A servo motor's rotor has three packs of magnets, each 23 mm long, and the two outer packs must stand 6.7° to either side of the middle one so that the motor turns smoothly. This part builds up the core of both outer packs: it sits on a 16.04 mm knurled shaft with a keyway 3 mm wide whose floor lies 6.5 mm from the axis, and carries six glued arc magnets of 50° with an inner radius of 14.3 mm, the middle pack having one of its gaps between magnets right over the keyway. It carries half of each pole's 0.75 mWb (counted over 69 mm of rotor) at up to 8,000 rpm, for 6,000 motors a year.

Both outer packs can come from one sheet if its magnet positions are turned 6.7° against its keyway tongue. Laid one way up it builds the rear pack, and turned over it builds the front one. At 46 sheets a pack that makes 552,000 a year, stamped from 0.5 mm M400-50A and bonded.

The rim is 28.5 mm across, which leaves 0.05 mm for glue under the magnets. Six nibs, 2.2 mm wide and 0.7 mm high, stand in the 2.5 mm gaps, so each magnet finds its place within about 0.15 mm a side.

The ring is 6.25 mm deep and carries half a pole's flux at about 0.9 T, far from saturation. The 16 mm bore grips the knurl, which takes the torque. The tongue, 2.9 mm wide and 1.2 mm high, only sets the angle and clears the keyway's floor by 0.3 mm.

The part in FreeCAD (millimetres):

```python
"""Staggered lamination. For the rear pack and, turned over, for the front one."""

import FreeCAD as App
import Part
from FreeCAD import Vector

SHEET_T = 0.5
POLES = 6
STAGGER = 6.7
CORE_D, CORE_BORE, NIB_W, NIB_H = 28.5, 16, 2.2, 0.7
TONGUE_W = 2.9
TONGUE_H = 1.2


def round_end(box, x, radius):
    """Round the two upright edges of a box that stand at x."""
    edges = [e for e in box.Edges
             if abs(e.CenterOfMass.x - x) < 1e-4 and abs(e.CenterOfMass.z - SHEET_T / 2) < 1e-4]
    return box.makeFillet(radius, edges)


def nib():
    """One of the rotor sheet's nibs, which lie between the magnets; along +x."""
    box = Part.makeBox(1 + NIB_H, NIB_W, SHEET_T, Vector(CORE_D / 2 - 1, -NIB_W / 2, 0))
    return round_end(box, CORE_D / 2 + NIB_H, 0.3)


def tongue():
    """The tongue in the rotor sheet's bore; along +x."""
    box = Part.makeBox(TONGUE_H + 1, TONGUE_W, SHEET_T, Vector(CORE_BORE / 2 - TONGUE_H, -TONGUE_W / 2, 0))
    return round_end(box, CORE_BORE / 2 - TONGUE_H, 0.3)


center, axis = Vector(0, 0, 0), Vector(0, 0, 1)

nibs = [nib().rotated(center, axis, i * 360 / POLES) for i in range(POLES)]
sheet = Part.makeCylinder(CORE_D / 2, SHEET_T).multiFuse(nibs)
sheet = sheet.rotated(center, axis, STAGGER)
sheet = sheet.cut(Part.makeCylinder(CORE_BORE / 2, SHEET_T + 2, Vector(0, 0, -1)))
sheet = sheet.fuse(tongue()).removeSplitter()

result = sheet
Part.show(result)
```
